A laser head, 2 kg with its hose, slides up onto this piece, which stays on the arm. Datum: the tilt pin's axis and the arm's mid-plane; z runs up along the slide, x across.

- Slot in the head: 60.2 mm wide, from 13 to 16 mm off the mid-plane, with a 38 mm opening between its lips. Its closed end meets this piece at z −24, which is home.
- Tilt pin: 8 mm, with a head 14 × 2.5 mm on the slot's side. It presses a 26 mm friction washer, 6.5 mm off the mid-plane, with about 860 N.
- A 6 mm stop pin stands at x −4.3, z 15.9.
- At home, from the slot's floor: a sprung 4 mm latch pin at x 11.5, z 18, with 5 mm travel, which must also catch 12 mm early. From the lips: a 4.5 mm sprung ball at x −26, z −13; a switch plunger at x 26, z −2.
- Extra load: a 1 kg attachment.
- Docked many times a day; 150 a year.

Hardened pin and ball ride over this piece at every docking, and a friction washer turns on it, so it is milled from quenched and tempered 42CrMo4 and nickel-plated.

It is a T. The wings are 60 mm wide and 2.8 mm thick, with 0.1 mm of play on each face of the slot. The stem is 32 mm wide: it passes the lips with 3 mm to spare each side and gives the 26 mm washer a full seat. The tilt pin's head lies in a 2.7 mm deep recess, below the sliding face.

The lower edge enters first, so its corners are rounded by 5 mm and its face toward the lips is tapered 1.4 mm over 7.5 mm. A 20 degree ramp then lifts the latch pin. The pin drops into a notch 2.5 mm deep, 12 mm short of home, and into a second, 5.5 mm deep, 1 mm short; 3.9 mm of steel remains below.

The ball's hole lies 0.35 mm past the ball, which therefore draws the head onto its stop. The plain wing presses the switch.

CAD program (build123d, mm):

```python
"""Dock shoe."""

import math
from build123d import *

NEAR = (0, -1, 0)
FAR = (0, 1, 0)
LEAD_IN, DOWEL_FIT = 0.5, 0.02  # a dowel's hole is reamed so much under size
HEAD_RANGE = (-30, 60)
BLADE_T = 10
HANGER_PIN_D = 8
HEAD_STOP_R = 16.5
HEAD_STOP_D = 6
FRICTION_WASHER_T = 1.5
CHASSIS_Y = 13
SHOE_Z = (-24, 26)
SHOE_HALF_W = 16
WING_HALF_W = 30
DOCK_DEEP = 3
DOCK_PLAY = 0.1
WING_TAPER = (7.5, 1.4)
DETENT_AT = (-26, -13)
DETENT_HOLE = 4.5
DETENT_PULL = 0.35
LATCH_AT = (11.5, 18)
LATCH_PIN_D = 4
RAMP_D = 6
RAMP_SLOPE = 20
RAMP_END = -2
LATCH_WAY, LATCH_NOTCHES = 4.6, [(12, 2.5), (1, 5.5)]  # the safety notch and the home notch: how far short of home the pin drops in


def facing(point, way, across=None):
    return Location(Plane(origin=point, x_dir=across, z_dir=way) if across else Plane(origin=point, z_dir=way))


def polar(r, angle, at=(0, 0)):
    return at[0] + r * math.cos(math.radians(angle)), at[1] + r * math.sin(math.radians(angle))


def at_y(y, points):
    return [(x, y, z) for x, z in points]


def bore(points, way, d, depth):
    """Holes whose mouths lie at the points and look along way."""
    with Locations(*[facing(p, way) for p in points]):
        Cylinder(d / 2, depth, align=(Align.CENTER, Align.CENTER, Align.MAX), mode=Mode.SUBTRACT)


def lead_in(points, way, d):
    with Locations(*[facing(p, way) for p in points]):
        Cone(d / 2 - 0.1, d / 2 + LEAD_IN, LEAD_IN + 0.1, align=(Align.CENTER, Align.CENTER, Align.MAX), mode=Mode.SUBTRACT)


def prism(face, plane, start, end, mode=Mode.ADD):
    extrude(plane.offset(start) * face, amount=end - start, dir=plane.z_dir, mode=mode)


def rounded(*corners):
    """A face through corners (x, y) or (x, y, radius)."""
    turns, points = [], [Vector(*c[:2]) for c in corners]
    for k, corner in enumerate(corners):
        p, r = points[k], corner[2] if len(corner) > 2 else 0
        a, b = (points[k - 1] - p).normalized(), (points[(k + 1) % len(points)] - p).normalized()
        half = math.radians(a.get_angle(b)) / 2
        turns.append((p + a * (r / math.tan(half)), p + (a + b).normalized() * (r / math.sin(half) - r), p + b * (r / math.tan(half))) if r else (p, p, p))
    lines = [Edge.make_line(a[2], b[0]) for a, b in zip(turns, turns[1:] + turns[:1]) if (a[2] - b[0]).length > 1e-6]
    face = Face(Wire(lines + [Edge.make_three_point_arc(*t) for t in turns if (t[0] - t[2]).length > 1e-6]))
    return face if face.normal_at().Z > 0 else -face


def oblong(x0, x1, y0, y1, r=0):
    return rounded((x0, y0, r), (x1, y0, r), (x1, y1, r), (x0, y1, r))


DOCK_FLOOR = CHASSIS_Y + DOCK_DEEP
FRICTION_Y = BLADE_T / 2 + FRICTION_WASHER_T
WING_Y, HEAD_STOP_TURN = (CHASSIS_Y + DOCK_PLAY, DOCK_FLOOR - DOCK_PLAY), sum(HEAD_RANGE) / 2
HEAD_STOP_AT, PIN_SINK = polar(HEAD_STOP_R, 90 + HEAD_STOP_TURN), (14.5, 2.7)
PIN_SEAT_Y = WING_Y[1] - PIN_SINK[1]


def ramp_path():
    """The middle of the ball-ended groove that lifts the latch's pin as the head is pushed home: y, z of its deep and its shallow end."""
    run, top = RAMP_END - SHOE_Z[0] + 1, WING_Y[1] + RAMP_D / 2
    return (top - run * math.tan(math.radians(RAMP_SLOPE)), RAMP_END - run), (top, RAMP_END)


def latch_notches():
    """Each notch in x and z, with its depth."""
    x, z = LATCH_AT
    return [(oblong(x - LATCH_WAY / 2, x + LATCH_WAY / 2, z - LATCH_PIN_D / 2 - short, z + LATCH_WAY / 2 + 0.5, LATCH_WAY / 2), deep) for short, deep in LATCH_NOTCHES]


def taper(y, z, size, into, way):
    """The section that a lead-in takes off a face at y, which ends at z; into and way point into the piece along y and z."""
    return rounded((y, z), (y + into * size[1], z), (y, z + way * size[0]))


DETENT_HOLE_AT = (DETENT_AT[0], DETENT_AT[1] + DETENT_PULL)


def shoe_stem():
    return oblong(-SHOE_HALF_W, SHOE_HALF_W, SHOE_Z[0] + WING_TAPER[0], SHOE_Z[1], 3)


def shoe_wings():
    return oblong(-WING_HALF_W, WING_HALF_W, *SHOE_Z, 5)


(y0, z0), (y1, z1) = ramp_path()
with BuildPart() as shoe:
    prism(shoe_wings(), Plane.XZ, -WING_Y[1], -WING_Y[0])
    prism(shoe_stem(), Plane.XZ, -WING_Y[0], -FRICTION_Y)
    for d, at in ((HANGER_PIN_D, (0, 0)), (HEAD_STOP_D - DOWEL_FIT, HEAD_STOP_AT)):
        bore(at_y(FRICTION_Y, [at]), NEAR, d, WING_Y[1] - FRICTION_Y)
    bore([(0, WING_Y[1], 0)], FAR, *PIN_SINK)
    lead_in([(0, PIN_SEAT_Y, 0)], FAR, HANGER_PIN_D)
    prism(taper(WING_Y[0], SHOE_Z[0], WING_TAPER, 1, 1), Plane.YZ, -WING_HALF_W, WING_HALF_W, Mode.SUBTRACT)
    bore(at_y(WING_Y[0], [DETENT_HOLE_AT]), NEAR, DETENT_HOLE, DOCK_DEEP)
    for face, deep in latch_notches():
        prism(face, Plane.XZ, -WING_Y[1], deep - WING_Y[1], Mode.SUBTRACT)
    bore([(LATCH_AT[0], y1, z1)], (0, y1 - y0, z1 - z0), RAMP_D, math.dist(*ramp_path()) + RAMP_D)
    prism(rounded((y0, z0), (y1, z1), (y1, z0)), Plane.YZ, LATCH_AT[0] - RAMP_D / 2, LATCH_AT[0] + RAMP_D / 2, Mode.SUBTRACT)

result = shoe.part
```
